A servo rotor has a steel core with magnets bonded round it. At each end of that core it needs a part that holds core and magnets endwise and offers metal to drill away when the rotor is balanced.

- Shaft seat: 22.03 mm across, steel. A 25 mm collar on the shaft backs the front one.
- Magnets lie between 17.5 and 20.8 mm from the axis.
- The rotor turns in a 43 mm bore.
- The seat runs on 4 mm behind the core; in front, the collar will be placed to suit this part.
- It must not short the magnets' flux at their ends.
- It must still grip the shaft at 110 °C and 5,000 rpm.
- It slides on from the rear, and the front one must pass the core's seat without scoring it.
- 120,000 a year.

Steel would short the magnets, and aluminium would loosen most when hot. Brass C360 is non-magnetic, dense enough for balancing and quick to turn from tube.

The bore is 21.97 mm on a 22.03 mm seat, 0.06 mm tight. At 110 °C brass outgrows steel by 22 × 9 × 10⁻⁶ × 90 = 0.02 mm, so about 0.04 mm of grip stays. For the front ring, heating to 200 °C opens the bore by 0.08 mm, and it then passes the seat without touching.

The outside is 41 mm. That covers the magnets' ends almost to their crowns and leaves 1 mm all round in the 43 mm bore. It is 3 mm thick, which gives depth for drilling.

One face has 0.5 mm chamfers at bore and rim. That face leads when the ring goes on, at either end of the core.

The part in build123d (millimetres):

```python
"""Balancing ring."""

from build123d import *

LEAD_IN = 0.5
ROTOR_BORE = 22
ROTOR_GRIP = 0.03
RING_D, RING_T, RING_GRIP = 41, 3, 0.06  # the brass stays tight on the shaft when the rotor is hot
RING_BORE = ROTOR_BORE + ROTOR_GRIP - RING_GRIP


def outline(corners, plane=Plane.XY):
    """A sketch through corners (x, y) or (x, y, radius)."""
    if sum(a[0] * b[1] - a[1] * b[0] for a, b in zip(corners, [*corners[1:], corners[0]])) < 0:
        corners = corners[::-1]
    with BuildSketch(plane) as shape:
        Polygon(*[c[:2] for c in corners], align=None)
        for x, y, radius in (c for c in corners if len(c) > 2):
            fillet(shape.vertices().sort_by_distance((x, y, 0))[0], radius)
    return shape.sketch


def profile(corners):
    """Half a section (radius, z), to be revolved about z."""
    return outline(corners, Plane.XZ)


bore, edge = RING_BORE / 2, LEAD_IN
with BuildPart() as ring:
    revolve(profile([(bore, 0), (RING_D / 2, 0), (RING_D / 2, RING_T - edge), (RING_D / 2 - edge, RING_T), (bore + edge, RING_T), (bore, RING_T - edge)]), Axis.Z)

result = ring.part
```
